- Passes a turbocharger rotor's thrust, 900 N, to a fixed bronze thrust bearing and sets the rotor's end play at 0.05 to 0.12 mm.
- Datum: the bearing's rear face. Its web runs from there 4.00 mm forward, with a 12 mm bore and pads whose ramps reach out to 22 mm diameter.
- Shaft: 8.494 mm stem; its shoulder, 10.36 mm across, stands 2.54 mm behind the datum with the rotor in mid-play.
- In front, a hardened washer is clamped against this part. The clamp force is 12 kN.
- Behind the bearing lies a pocket 27 mm across and 3.5 mm deep.
- 103,000 rpm in engine oil; 400 a year.

One piece does both jobs: a flange that runs on the pads, and a sleeve that reaches through the bearing to the washer. The sleeve is 4.08 mm long against a 4.00 mm web, so the clamp force goes past the bearing and 0.08 mm of play remains.

The flange is 24 mm across, to cover the ramps and a 1 mm land round them, and 2.5 mm thick. The sleeve, 11.5 mm outside, clears the bearing's bore by 0.25 mm all round.

Pressure settles the material. At the shaft's shoulder 12 kN rests on 27.5 mm², about 436 MPa, which would crush mild steel and lose the clamp. Hardened 100Cr6 takes it and also gives the pads a hard running face. The part is turned from bar, hardened, then ground, with the sleeve's length held closest. Its 8.5 mm bore slides on by hand, so the nut's whole force arrives at the shoulder.

The model, in OpenSCAD:

```openscad
// Thrust spacer.
//
// z = 0 is the face on the shaft's shoulder, 2.54 mm behind the bearing's rear face in mid-play; z points forward.

$fn = 96;

WHEEL_BORE = 8.5;
THRUST_WEB = 4;
END_PLAY = 0.08;
SLEEVE_BORE = WHEEL_BORE;
THRUST_FACE_R = 12;
WASHER_T = 2.5;
SLEEVE_R = 5.75;
SLEEVE_L = THRUST_WEB + END_PLAY;

eps = 0.01;

difference() {
    union() {
        cylinder(r = THRUST_FACE_R, h = WASHER_T);
        cylinder(r = SLEEVE_R, h = WASHER_T + SLEEVE_L);
    }
    translate([0, 0, -eps])
        cylinder(d = SLEEVE_BORE, h = WASHER_T + SLEEVE_L + 2 * eps);
}
```
